On a tracked washing robot, a drive shaft leaves the dry tub and enters the wet track. This part holds the shaft's inner bearing (20 × 42 × 12 mm) and a lip seal (25 × 35 × 7 mm) at that point. Take the outer face of the 3 mm side plate as datum. The plate has a 50.3 mm hole, in which the gear reducer's 50 mm spigot ends 2.5 mm below the datum. The reducer has four M6 threads on a 65 mm circle, reached through the plate. The track wheel's rim begins 26 mm outside the datum. The bearing is pressed on the shaft and carries about 200 N radially. Make 300 a year.

Seal and bearing must share one axis, or the lip wears on one side. I turn the spigot, the bearing seat and the seal seat from 6061 in one chucking.

The 50 mm spigot is 2.5 mm long and centres the piece in the plate. The bearing slides into a 42 mm bore from the tub side, 12 mm deep, and the reducer's spigot shuts it in, so it needs no circlip. It is a sliding fit because the inner ring is already pressed on the shaft. Beyond it the bore narrows to 35 mm for the seal, which goes in from outside.

The flange is 78 mm across and 6 mm thick, with four 6.6 mm holes. The same M6 screws clamp housing, plate and reducer together. The barrel is 52 mm across, which leaves 5 mm of wall round the bearing and lets the 10 mm screw heads pass. It ends 18 mm out, 8 mm short of the wheel.

The model, in build123d:

```python
"""Bearing housing. Holds the lip seal; the 6004 slides in (H7) and is shut in by the reducer's spigot. z = 0 lies on the inner track plate."""

from build123d import *

PLATE = 3
CHAMFER = 0.5  # lead-in on shafts and bores
CLEAR = {3: 3.4, 4: 4.5, 5: 5.5, 6: 6.6, 8: 9}
B6004 = (20, 42, 12, 27)
GEAR_SPIGOT = 50
GEAR_BOLT_R = 32.5
HOUSING_L, HOUSING_FLANGE, SEAL = 18, 6, (25, 35, 7)  # DIN 3760 lip seal
TUB_X = 231
INNER_X = TUB_X + PLATE  # outer face of the inner track plate


def ring_of(radius, count=4, start=45):
    return [Rot(0, 0, start + 360 * k / count) * Pos(radius, 0) for k in range(count)]


def outline(points, plane=Plane.XY):
    """A closed polygon as a sketch that faces along the plane's normal."""
    area = sum(a[0] * b[1] - a[1] * b[0] for a, b in zip(points, [*points[1:], points[0]]))
    with BuildSketch(plane) as sketch:
        Polygon(*(points if area > 0 else points[::-1]), align=None)
    return sketch.sketch


def half_section(start, outside, inside=(), lead=CHAMFER):
    """The sketch of a turned piece. outside and inside are steps (diameter, up to z) from z = start; a step with a third word (groove, thread, drilled) stays sharp. Outer corners get a lead-in."""
    def stairs(steps):
        lows = [start, *(step[1] for step in steps)]
        sharp = {z for low, step in zip(lows, steps) if len(step) > 2 for z in (low, step[1])}
        return [(Vector(step[0] / 2, z), z in sharp) for low, step in zip(lows, steps) for z in (low, step[1])]
    loop, points = stairs(outside) + stairs(inside or [(0, outside[-1][1])])[::-1], []
    for k, (point, sharp) in enumerate(loop):
        before, after = point - loop[k - 1][0], loop[(k + 1) % len(loop)][0] - point
        size = min(lead, before.length / 2.5, after.length / 2.5)
        broken = lead and point.X and not sharp and before.cross(after).Z > 0
        points += [point - before.normalized() * size, point + after.normalized() * size] if broken else [point]
    return outline([(p.X, p.Y) for p in points], Plane.XZ)


def pierce(places, d, depth):
    """Holes square to a sheet, from each place both up and down to that depth."""
    with Locations(*places):
        Cylinder(d / 2, 2 * depth, mode=Mode.SUBTRACT)


BEARING_X = INNER_X - 2.5

start = BEARING_X - INNER_X
with BuildPart() as housing:
    revolve(half_section(start, [(GEAR_SPIGOT, 0), (78, HOUSING_FLANGE), (52, HOUSING_L)], [(B6004[1], start + B6004[2]), (SEAL[1], HOUSING_L)]), Axis.Z)
    pierce(ring_of(GEAR_BOLT_R), CLEAR[6], HOUSING_L)

result = housing.part
```
